- Carries and spaces the cutting wire on a driven roller of a multi-wire saw.
- Datum: roller axis and the middle of its length.
- Steel core beneath: 148 mm diameter, 260 mm long.
- Wire: 0.25 mm diamond wire, its centre 79.5 mm from the axis. 44 turns at 5 mm pitch are centred on the roller; the incoming and the outgoing wire run 112.5 mm either side of the middle.
- Each turn wraps a quarter of the roller at up to 40 N, so it presses with 57 N.
- Speed: 20 m/s, reversing often.
- Nearest neighbour: a spray pipe, 90 mm from the axis.
- Surroundings: water-based coolant with abrasive sludge.
- Once worn, it is to be recut.
- 160 a year.

Diamond wire would cut a bare steel roller and slip on it, so the running surface is polyurethane, cast straight onto the core. The bond carries the drive torque without keys or screws. The outside and the grooves are then turned with the core between its own seats, which keeps them true to the axis.

The coat is 6 mm thick, from 148 to 160 mm, which leaves material for recutting.

There are 46 grooves: 44 for the web and one at each end for the wire that comes and goes. Each is a 90° vee, 0.7 mm deep. The wire's centre then runs at 80 - 0.7 + 0.18 = 79.5 mm, and the wire lies wholly below the surface, so it cannot climb out easily. Lands of 3.6 mm remain between the grooves.

At 250 mm the coat ends 5 mm short of the core on both sides.

CAD program (FreeCAD, mm):

```python
"""Roller coat."""

import FreeCAD as App
import Part
from FreeCAD import Vector

ROLLER_D = 160
CORE_D = 148
COAT_L = 250
WIRE_PITCH = 5
STRANDS = 44
GROOVE_DEEP = 0.7
GROOVES = [WIRE_PITCH * (i - (STRANDS + 1) / 2) for i in range(STRANDS + 2)]


def turned(*half_section):
    points = [Vector(x, 0, z) for x, z in half_section]
    profile = Part.Face(Part.makePolygon(points + points[:1]))
    return profile.revolve(Vector(0, 0, 0), Vector(0, 0, 1), 360)


r = ROLLER_D / 2
vees = [p for z in GROOVES for p in ((r, z - GROOVE_DEEP), (r - GROOVE_DEEP, z), (r, z + GROOVE_DEEP))]
coat = turned((CORE_D / 2, -COAT_L / 2), (r, -COAT_L / 2), *vees, (r, COAT_L / 2), (CORE_D / 2, COAT_L / 2))

result = coat
Part.show(result)
```
